- Job: the swinging cylinder of a robot's spring balancer. A rod leaves at the front and draws a piston forward against four nested springs.
- Datum: where the cylinder's axis crosses the swing axis; x forward.
- Swing: flanged bushes, 55 mm outside and 37.5 mm long under the flange, seated at 191 mm to each side.
- Springs: 288, 228, 178 and 136 mm outside; 33 kN together. Each must stay centred. Their front ends sit at x 323, 329, 335 and 341.
- Piston: 290 mm across, 217 mm of stroke; it must not touch.
- Rod guides: 75 mm outside, pressed in near the front.
- Rear cover at x −178: 316 mm spigot, 12 M12 on a 372 mm circle.
- Hose clamp on top, 40 × 116 mm: centre at x −158, 40 mm to the right, 212 mm up; two M6, 92 mm apart.
- Cradle: below, it leaves a radius of 214 mm behind x −150 and 176 mm from x −104 to 0. Its ears stand 197 mm to each side of the datum.
- 1,000 a year.

One iron casting takes the springs' thrust at its front wall and leads it to the trunnion bosses. It is moulded lying, round a single core that leaves through the open rear.

The bore is 298 mm, 4 mm clear of the piston all round. The side walls are about 15 to 19 mm thick, but 12.5 mm at the rounded front corner and 4.5 mm behind the bush bores. The body stays within 168 mm of radius to pass the cradle.

Inside the front wall, three recesses step forward by 6 mm each. Each is 2.5 mm larger in radius than the spring that sits in it, which keeps these three centred to within 2.5 mm. The outer spring is held by the bore, to within 5 mm. A boss reaches back inside the springs to x 270 and gives the 75 mm guide bore its length.

The bush bores are blind, which keeps dirt out. Each bush carries 16.5 kN on 50 × 37.5 mm, or 9 MPa.

A flange of 410 mm takes the cover's screws, and a pad takes the clamp; it stays as cast, and is only drilled and tapped.

The part in build123d (millimetres):

```python
"""Balancer shell."""

import functools
from math import acos, cos, radians, sin, tan
from typing import NamedTuple
from build123d import *

def polar(r, angle, centre=(0, 0)):
    return centre[0] + r * cos(radians(angle)), centre[1] + r * sin(radians(angle))


def ring(d, count, centre=(0, 0), start=None):
    """A bolt circle; it straddles the axes unless a start angle is given."""
    return [polar(d / 2, (180 / count if start is None else start) + k * 360 / count, centre) for k in range(count)]


def four(u, v, centre=(0, 0), *corner):
    return [(centre[0] + a * u, centre[1] + b * v, *corner) for a, b in ((1, 1), (-1, 1), (-1, -1), (1, -1))]


def mirrored(half):
    return [*half, *((u, -v, *corner) for u, v, *corner in half[::-1])]


class Seat(NamedTuple):
    """A round face, bore or counterbore that opens toward way, with its floor at level."""
    name: str
    way: str
    level: float
    at: list
    d: float
    depth: float
    lead: float = 0
    frame: Location = Location()


class Flat(NamedTuple):
    """A pad or rim, within size, faced down to level."""
    name: str
    way: str
    level: float
    at: list
    size: tuple
    depth: float = 8
    frame: Location = Location()


class Holes(NamedTuple):
    """Holes that enter at level: "drill", "ream", "tap", or "fixture" for the screws that hold a casting on the machine."""
    name: str
    way: str
    level: float
    at: list
    d: float
    depth: float
    kind: str = "drill"
    frame: Location = Location()
    pitch: float = 0  # of a thread, if it isn't the one in PITCH


STOCK = 3
DRAFT = 2
MIDDLE = [(0, 0)]
PITCH = {3: 0.5, 4: 0.7, 5: 0.8, 6: 1, 8: 1.25, 10: 1.5, 12: 1.75, 14: 1.5, 16: 2, 20: 1.5, 24: 3, 25: 1.5, 40: 1.5}  # the fine ones are for plugs and glands
SHELL_REAR = -178
SHELL_FRONT = 365
SHELL = [(0, SHELL_REAR - 19), (205, SHELL_REAR - 1), (205, -156, 5), (168, -112, 60), (164, 349, 48), (60, 360, 4), (56, SHELL_FRONT + STOCK), (0, SHELL_FRONT + 9)]
SPRING_SEAT = 335
SEAT_STEP = 6  # each spring but the outer one has a step of its own in the shell, which centres it
SHELL_STEPS = [(r, SPRING_SEAT + (k + up - 2) * SEAT_STEP) for k, r in enumerate((116.5, 91.5, 70.5)) for up in (0, 1)]
GUIDE_BORE = 75
GUIDE_BOSS = 270  # where the nose's boss ends inside the springs
SHELL_ROOM = [(0, -250), (153, -250), (153, -165), (149, -145), (149, SHELL_STEPS[0][1], 4), *SHELL_STEPS, (51, SHELL_STEPS[-1][1], 3), (49, GUIDE_BOSS, 3), (34, GUIDE_BOSS), (34, 430), (0, 430)]
TRUNNION_HALF = 191
BALANCER_SCREWS = ring(372, 12)
COVER_PILOT = 316
CLAMP_PAD = (-158, 212)
CLAMP_SIDE = -40  # to the right of the shell's middle, so that the robot's elbow clears the clamp when the arm lies back
TRUNNION_BUSH = (50, 55, 37.5, 65, 2.5)  # bore, outside, length under the flange, and the flange, which runs on the pin's shoulder
HOSE_CLAMP = (40, 116, 25)  # one of its two halves
HOSE_CLAMP_HOLES = mirrored([(0, 46)])
HOSE_CLAMP_SCREWS = [(CLAMP_PAD[0], CLAMP_SIDE + y) for _, y in HOSE_CLAMP_HOLES]
SHELL_CUTS = [
    Holes("fixture", "-X", SHELL_REAR - 5, ring(384, 4, start=60), 6.6, 50, "fixture"),
    Holes("fixture heads", "-X", SHELL_REAR - 5, ring(384, 4, start=60), 16, 14, "fixture"),
    Seat("cover face", "-X", SHELL_REAR, MIDDLE, 416, 10),
    Seat("cover pilot", "-X", SHELL_REAR + 12, MIDDLE, COVER_PILOT, 12, 1),
    Seat("nose face", "+X", SHELL_FRONT, MIDDLE, 124, 8),
    Seat("guide bore", "+X", GUIDE_BOSS - 1, MIDDLE, GUIDE_BORE, SHELL_FRONT - GUIDE_BOSS + 1, 1),
    *(cut for way, out in (("+Y", 1), ("-Y", -1)) for cut in (
        Seat("trunnion face", way, out * TRUNNION_HALF, MIDDLE, 112, 8),
        Seat("bush bore", way, out * (TRUNNION_HALF - TRUNNION_BUSH[2]), MIDDLE, *TRUNNION_BUSH[1:3], 1))),
    Holes("cover screws", "-X", SHELL_REAR, BALANCER_SCREWS, 12, 21, "tap"),
    Holes("clamp screws", "+Z", CLAMP_PAD[1], HOSE_CLAMP_SCREWS, 6, 13, "tap"),
]
WAYS = {"+X": Vector(1, 0, 0), "-X": Vector(-1, 0, 0), "+Y": Vector(0, 1, 0), "-Y": Vector(0, -1, 0), "+Z": Vector(0, 0, 1), "-Z": Vector(0, 0, -1)}
DRILL_POINT = 0.3  # height of a 118 degree point, in diameters
CUT = Mode.SUBTRACT


def facing(way, level=0, at=(0, 0)):
    """The plane that looks toward way; at holds the other two coordinates, in the order x, y, z."""
    origin = list(at)
    origin.insert("XYZ".index(way[1]), level)
    return Plane(tuple(origin), (0, 1, 0) if way[1] == "X" else (1, 0, 0), WAYS[way])


def corners_of(points):
    """For each corner its one point, the two ends of its chamfer, or the three points of its arc."""
    out = []
    for before, corner, after in zip([points[-1], *points], points, [*points[1:], points[0]]):
        p, size = Vector(corner[:2]), corner[2] if len(corner) > 2 else 0
        a, b = (Vector(before[:2]) - p).normalized(), (Vector(after[:2]) - p).normalized()
        if size > 0:
            half = acos(a.dot(b)) / 2
            out.append([p + a * (size / tan(half)), p + (a + b).normalized() * (size / sin(half) - size), p + b * (size / tan(half))])
        else:
            out.append([p - a * size, p - b * size] if size else [p])
    return out


def face_through(corners):
    edges = []
    for corner, after in zip(corners, [*corners[1:], corners[0]]):
        if len(corner) > 1:
            edges.append(Edge.make_three_point_arc(*corner) if len(corner) == 3 else Edge.make_line(*corner))
        edges.append(Edge.make_line(corner[-1], after[0]))
    face = Face(Wire(edges))
    return face if face.normal_at().Z > 0 else face_through([corner[::-1] for corner in corners[::-1]])


def outline(points):
    return face_through(corners_of(points))


def panel(length, width, corner=0, at=(0, 0)):
    return outline(four(length / 2, width / 2, at, corner))


def turned(profile, way="+Z", at=(0, 0), mode=Mode.ADD):
    plane = facing(way, 0, at)
    return revolve(plane.location * Plane.XZ.location * outline(profile), Axis(plane.origin, plane.z_dir), mode=mode)


def laid(face, axis, level):
    """A sketch laid square to an axis, its coordinates in the order x, y, z."""
    return facing({"X": "+X", "Y": "-Y", "Z": "+Z"}[axis], level).location * face


def slab(faces, axis, start, end, edge=0, taper=0, mode=Mode.ADD):
    """Sketches extruded along an axis from start to end; edge rounds the far end."""
    way = WAYS[("+" if end > start else "-") + axis]
    solids = []
    for face in faces if isinstance(faces, list) else [faces]:
        face = laid(face, axis, start)
        with BuildPart(mode=Mode.PRIVATE) as block:
            extrude(face if face.normal_at().dot(way) > 0 else -face, abs(end - start), taper=taper)
            if edge:
                fillet(block.faces().sort_by(Axis((0, 0, 0), way))[-1].edges(), edge)
        solids.append(block.part)
    return add(solids, mode=mode)


def tap_pitch(cut):
    return cut.pitch or PITCH.get(cut.d)


def tap_drill(cut):
    return round(cut.d - tap_pitch(cut) + 0.01, 1)


def hole_depth(cut):
    """How deep the drill's full diameter goes: past a thread or a reamed length."""
    return cut.depth + (3 * tap_pitch(cut) if cut.kind == "tap" else 0.5 if cut.kind == "ream" else 0)


def pilot_drill(cut):
    return tap_drill(cut) if cut.kind == "tap" else round(cut.d - 0.25, 1) if cut.kind == "ream" else cut.d


def cutter(cut):
    """What one seat, flat or hole takes away, on its own plane."""
    if isinstance(cut, Flat):
        return Solid.extrude(panel(*cut.size), (0, 0, cut.depth))
    r = cut.d / 2
    if isinstance(cut, Seat):
        mouth = [(r, cut.depth - cut.lead), (r + cut.lead, cut.depth)] if cut.lead else [(r, cut.depth)]
        profile = [(0, 0), (r, 0), *mouth, (0, cut.depth)]
    else:
        core, deep = pilot_drill(cut) / 2, hole_depth(cut)
        step = [(r, -cut.depth), (core, -cut.depth)] if core < r else []
        profile = [(0, 1), (r, 1), *step, (core, -deep), (0, -deep - 2 * core * DRILL_POINT)]
    return Solid.revolve(Plane.XZ.location * outline(profile), 360, Axis.Z)


def machine(cuts):
    for kinds in ((Flat, Seat), (Holes,)):
        tools = [cut.frame * facing(cut.way, cut.level, at).location * cutter(cut) for cut in cuts if isinstance(cut, kinds) for at in cut.at]
        if tools:
            add(tools, mode=CUT)


def lathed(profile, cuts=(), way="+Z"):
    with BuildPart() as piece:
        turned(profile, way)
        machine(cuts)
    return piece.part


@functools.cache
def balancer_shell_skin():
    with BuildPart() as shell:
        turned(SHELL, "+X")
        turned(mirrored([(0, TRUNNION_HALF + 6), (50, TRUNNION_HALF + STOCK), (54, 168, 10), (75, 140)]), "+Y")
        slab(panel(HOSE_CLAMP[0] + 2, HOSE_CLAMP[1] + 10, 8, (CLAMP_PAD[0] + 2, CLAMP_SIDE)), "Z", 150, CLAMP_PAD[1], 2, DRAFT)
    return shell.part


def balancer_shell_room():
    return lathed(SHELL_ROOM, way="+X")


blank = balancer_shell_skin() - balancer_shell_room()
cuts = SHELL_CUTS

with BuildPart() as piece:
    add(blank)
    machine(cuts)

result = piece.part
```
